The core and coils of an oil-filled transformer, about 1.1 tonnes, hang from the steel tank cover on four of these, so that cover and core lift out as one. Each joins the cover's underside to an M16 bolt through the core's clamping beams, with the bolt's axis level and 348 mm below the cover. In a lift two of the four may take everything, 5.4 kN each; on the road a 1 g jolt square to the bolt puts 1.35 kN sideways on each, since pins on the tank's floor take the other half, and a welded plate between each pair takes jolts along the bolt; they work in oil at up to about 100 °C, and 800 are needed a year.

A straight pull needs little steel; the jolt on the road sets the size. I take flat bar 50 x 8 mm in S235, with its width in the direction of the jolt. Held at the cover, it sees 1,350 N × 348 mm over a section modulus of 8 × 50²/6 = 3,333 mm³, or 141 MPa, against a yield of 235.

In the lift the weakest section is at the bolt hole: 5,400 N over (50 − 17.5) × 8 = 260 mm² is 21 MPa.

The bar is sawn to 378 mm and drilled once, 17.5 mm for the M16 bolt, with 30 mm left below the hole's centre. The square top end butts against the cover and is welded there, so it needs no bend and no second hole. It is painted together with the cover.

CAD program (FreeCAD, mm):

```python
"""Core hanger."""

import FreeCAD as App
import Part
from FreeCAD import Vector

RIGHT = Vector(1, 0, 0)
CLEAR = {4: 4.5, 4.8: 5.5, 5: 5.5, 5.5: 6.5, 6: 6.6, 8: 9, 10: 11, 12: 13.5, 16: 17.5}
BASE = 120
BEARER_H = 100
TANK_FLOOR_T = 6
SKIRT_H = 140
FIN_WALL_H = 1050
RIM_T = 10
GASKET_GAP = 4
COVER_T = 8
TANK_FLOOR = BEARER_H + TANK_FLOOR_T
RIM_Z = TANK_FLOOR + SKIRT_H + FIN_WALL_H
COVER_TOP = RIM_Z + RIM_T + GASKET_GAP + COVER_T
PACKETS = [(180, 60), (160, 102), (130, 138), (90, 166)]  # width and stack of each step: 237 cm2 net, 1.63 T at 27 turns
WINDOW_H = 600
CORE_FOOT = 16
YOKE_H = PACKETS[0][0]
CORE_Z = TANK_FLOOR + CORE_FOOT + YOKE_H + WINDOW_H / 2  # the middle of the windows
HANGER_T = 8

top = COVER_TOP - COVER_T - CORE_Z - (WINDOW_H + BASE) / 2
piece = Part.makeBox(HANGER_T, 50, top + 30, Vector(-HANGER_T / 2, -25, -30))
hole = Part.makeCylinder(CLEAR[16] / 2, 2 * HANGER_T, Vector(-HANGER_T, 0, 0), RIGHT)

result = piece.cut(hole)
Part.show(result)
```
